This panel closes the front of a portable generator, carries its controls and admits cooling air. Datum: centre plane x=0, ground z=0; the case's foremost point is y=-238. Points are x/z.
- Case opening: half width 104 at z=10, 112.5 at mid-height, 107 at z=251.5; it ends below at the case's underside, z=19 in the middle and rising 0.6° outward. Skin: R700 side view, centred at z=106, falling back 0.03x+0.0006x².
- M5 nuts: ±93.5/240.5, face y=-206.9; ±91.5/32, face y=-216.4.
- Control plate: back y=-213; half width 100.5 at z=120.5, 98 at z=220.5, then 73.5 to z=240.5. Screws ±94/126.5, -66/235.5, 92.5/215.
- Bodies behind it: -16…19/132…201, 37…72/132…218, -72…-25/214…223.
- Receptacle, y=-204: screws 1.5/124.8, 1.5/208.2. Lamp board, y=-204: -82/212, -15/212.
- Selector, y=-201: screws ±26 about -64.5/166.5; knob 45.6 across, its hub 13, through a 54 plate hole; disc behind the panel, front y=-206.
- Air: 45 cm² free; no 12 mm finger enters.
- Outdoors, petrol splashes. 50,000 yearly.

The panel has to be skin, air inlet and mounting frame at once, so I mould it in one piece. PP stands petrol splashes and takes thread-forming screws.

The wall is 3 mm and follows the case's bow, with a 0.4 mm gap to the opening. Each corner screw sits in a well on a 2.5 mm seat that bears on its nut.

For air there are 34 slots. They narrow inward at 22° a side, which lets the mould open straight, to about 23 × 7 mm at the back. That gives 34 × 1.53 = 52 cm², and a 12 mm finger stays out.

The control plate lies in a recess whose floor supports it at y = -213. Three windows in the floor let the electrical bodies through. Bosses behind it end at y = -204 for receptacle and lamp board, and at y = -201 for the selector, so each part screws on from behind at its own depth. A low ring rises through the plate's 54 mm hole round the knob.

The model, in CadQuery:

```python
"""Front panel."""

from math import radians, sqrt, tan
import cadquery as cq

WALL, GAP = 3, 0.4
FRONT_Y, REAR_Y, FLOOR_Z, ROOF_Z, SEAM_X = -238, 237, 19, 326, 121
BOW_R, FRONT_BOW_Z, REAR_BOW_Z, FRONT_R, REAR_R = 700, 106, 170, 62, 52
FLOOR_DRAFT = 0.6
FRONT_SCREWS = [(93.5, 240.5, -205), (91.5, 32, -214.5)]  # x, z, y of the nut's middle; its face lies CLIP_HALF ahead
CLIP_HALF = 1.9
END_SEAT = 2.5
FRONT_OPENING = [(104, 10), (114, 130, 600), (107, 251.5, 6)]
SLOTS = [(29.6 * i - 74, 104.7 - 12.15 * k) for i in range(6) for k in range(6) if k < 5 or 0 < i < 5]
PLATE_Y = -214
PLATE_T = 1
RECESS = [(101, 120, 4), (98.5, 221, 3), (75, 222, 15), (74, 241, 3)]
PLATE_SCREWS = [(-94, 126.5), (94, 126.5), (-66, 235.5), (92.5, 215)]
KNOB = (-64.5, 166.5)
KNOB_RING = 54
RECEPTACLE = (1.5, 166.5)
OUTLET_SCREWS, LAMP_BOARD_SCREWS = [(RECEPTACLE[0], RECEPTACLE[1] + side * 41.7) for side in (1, -1)], [(-82, 212), (-15, 212)]
BASE_Z = -13
BASE_SCREWS = [(x, y) for x in (-26, 26) for y in (-26, 26)]
MIDDLE = [(0, 0)]


def both_sides(points):
    return [(side * p[0], *p[1:]) for p in points for side in (1, -1)]


def profile(*corners, grow=0):
    """A sketch through corners (x, y) or (x, y, radius), grown all round if asked."""
    if sum(a[0] * b[1] - a[1] * b[0] for a, b in zip(corners, corners[1:] + corners[:1])) < 0:
        corners = corners[::-1]
    points = [cq.Vector(*c[:2]) for c in corners]
    sides = [(b - a).normalized() for a, b in zip(points, points[1:] + points[:1])]
    points = [
        p + (sides[k - 1] + sides[k]).cross(cq.Vector(0, 0, grow / (1 + sides[k - 1].dot(sides[k]))))
        for k, p in enumerate(points)
    ]
    sketch = cq.Sketch().polygon([*points, points[0]])
    for k, c in enumerate(corners):
        if len(c) > 2 and c[2]:
            radius = c[2] + (grow if sides[k - 1].cross(sides[k]).z > 0 else -grow)
            sketch = sketch.reset().vertices(cq.NearestToPointSelector(points[k].toTuple())).fillet(radius)
    return sketch.reset()


def mirrored(*corners, grow=0):
    """The same, from the corners of its right half."""
    return profile(*corners, *[(-c[0], *c[1:]) for c in corners[::-1] if c[0]], grow=grow)


def rect(x0, x1, y0, y1, r=0):
    return profile((x0, y0, r), (x1, y0, r), (x1, y1, r), (x0, y1, r))


def boss(d, z0, z1, at=MIDDLE, draft=0, origin=(0, 0, 0)):
    """Round bosses, d across at z0, narrowing by the draft toward z1; z points out of the front."""
    return (
        cq.Workplane("XZ", origin=origin)
        .workplane(offset=z0)
        .pushPoints(at)
        .circle(d / 2)
        .extrude(z1 - z0, taper=draft)
    )


def recess(z0, grow0, z1, grow1):
    """The recess of the control plate, lofted between two levels."""
    return (
        cq.Workplane("XZ")
        .placeSketch(
            mirrored(*RECESS, grow=grow0).moved(cq.Location(cq.Vector(0, 0, z0))),
            mirrored(*RECESS, grow=grow1).moved(cq.Location(cq.Vector(0, 0, z1))),
        )
        .loft(ruled=True)
    )


def crown(x):
    """How far roof and front fall away from the centre plane."""
    return 0.03 * x + 0.0006 * x * x


def floor_z(x):
    return FLOOR_Z + abs(x) * tan(radians(FLOOR_DRAFT))


def outline(x, inset=0, deeper=0):
    """The case's side view at x."""
    front, rear = crown(x) + inset, 0.012 * x + inset
    bottom, top = floor_z(x) + inset - deeper, ROOF_Z - front
    a = [cq.Vector(FRONT_Y + BOW_R - sqrt((BOW_R - front) ** 2 - (z - FRONT_BOW_Z) ** 2), z) for z in (bottom, 150, top)]
    b = [cq.Vector(REAR_Y - BOW_R + sqrt((BOW_R - rear) ** 2 - (z - REAR_BOW_Z) ** 2), z) for z in (top, 150, bottom)]
    return (
        cq.Sketch()
        .arc(a[0], a[1], a[2])
        .segment(a[2], b[0])
        .arc(b[0], b[1], b[2])
        .segment(b[2], a[0])
        .assemble()
        .reset()
        .vertices(cq.NearestToPointSelector(a[2].toTuple()))
        .fillet(FRONT_R - front)
        .reset()
        .vertices(cq.NearestToPointSelector(b[0].toTuple()))
        .fillet(REAR_R - front / 2 - inset / 2)
        .reset()
    )


def whole_trunk(inset=0, deeper=0):
    """The case's body, inset from its skin."""
    sections = [
        outline(x, inset, deeper).moved(cq.Location(cq.Vector(0, 0, x)))
        for x in (0, (SEAM_X - inset) / 2, SEAM_X - inset)
    ]
    return cq.Workplane("YZ").placeSketch(*sections).loft().mirror("YZ", union=True)


def opening(corners, gap=0):
    """The cut-out of an end panel; its top and bottom edges lean because the case's halves are moulded sideways."""
    return mirrored((0, corners[0][1] - 1), *corners, (0, corners[-1][1] + 1.2), grow=-gap)


def end_panel(corners, y0, y1, screws, seat_d, core):
    """The skin of an end panel with its sunken screw seats, which bear on the clip nuts."""
    panel = (
        cq.Workplane("XZ", origin=(0, y1, 0))
        .placeSketch(opening(corners, GAP))
        .extrude(y1 - y0)
        .intersect(whole_trunk())
        .cut(whole_trunk(WALL, 12))
    )
    for x, z, y in both_sides(screws):
        seat = (x, y - CLIP_HALF, z)
        cone = cq.Solid.makeCone(seat_d / 2 + 2, seat_d / 2 + 2.5, 25, cq.Vector(*seat), cq.Vector(0, -1, 0))
        panel = (
            panel.union(cq.Workplane(obj=cone).intersect(core))
            .cut(boss(seat_d + 0.8, END_SEAT + 22, END_SEAT, draft=1, origin=seat))
            .cut(boss(5.6, 0, END_SEAT, origin=seat))
        )
    return panel


def front_y(x, z):
    return FRONT_Y + BOW_R - sqrt((BOW_R - crown(abs(x))) ** 2 - (z - FRONT_BOW_Z) ** 2)


back = -PLATE_Y - PLATE_T - WALL
core = whole_trunk(WALL / 2)
panel = end_panel(FRONT_OPENING, -260, -200, FRONT_SCREWS, 13, core)
panel = panel.union(recess(240, 3.3, back, 2.6).intersect(core))
panel = panel.cut(recess(240, 0.6, back + WALL, 0))
for x, z in SLOTS:
    panel = panel.cut(
        cq.Workplane("XZ", origin=(x, front_y(x, z) - 2, z)).slot2D(27, 11.2).extrude(-7.5, taper=22)
    )

# Behind the control plate
panel = panel.cut(
    cq.Workplane("XZ", origin=(0, -back, 0))
    .placeSketch(rect(-18, 21, 131.5, 202, 4), rect(36, 76, 128, 222, 4), rect(-76, -21, 210.5, 226, 4))
    .extrude(WALL)
)
panel = (
    panel.union(boss(6.5, back, back - 6, PLATE_SCREWS + LAMP_BOARD_SCREWS, 1))
    .cut(boss(2.4, back + WALL, back - 6, PLATE_SCREWS + LAMP_BOARD_SCREWS, 0.5))
    .union(boss(8, back, back - 6, OUTLET_SCREWS, 1))
    .cut(boss(2.9, back - 6, back + WALL, OUTLET_SCREWS, 0.5))
)
selector = (KNOB[0], PLATE_Y, KNOB[1])
panel = (
    panel.union(boss(KNOB_RING - 0.6, -PLATE_T, 1.5, draft=3, origin=selector))
    .cut(boss(KNOB_RING - 5, 1.5, -PLATE_T, draft=3, origin=selector))
    .union(boss(18, -4, -7.7, draft=1, origin=selector))
    .cut(boss(13.4, -7.7, -PLATE_T, draft=0.5, origin=selector))
    .union(boss(9, -4, BASE_Z, BASE_SCREWS, 1, selector))
    .cut(boss(3.4, BASE_Z, -PLATE_T, BASE_SCREWS, 0.5, selector))
)

result = panel
```
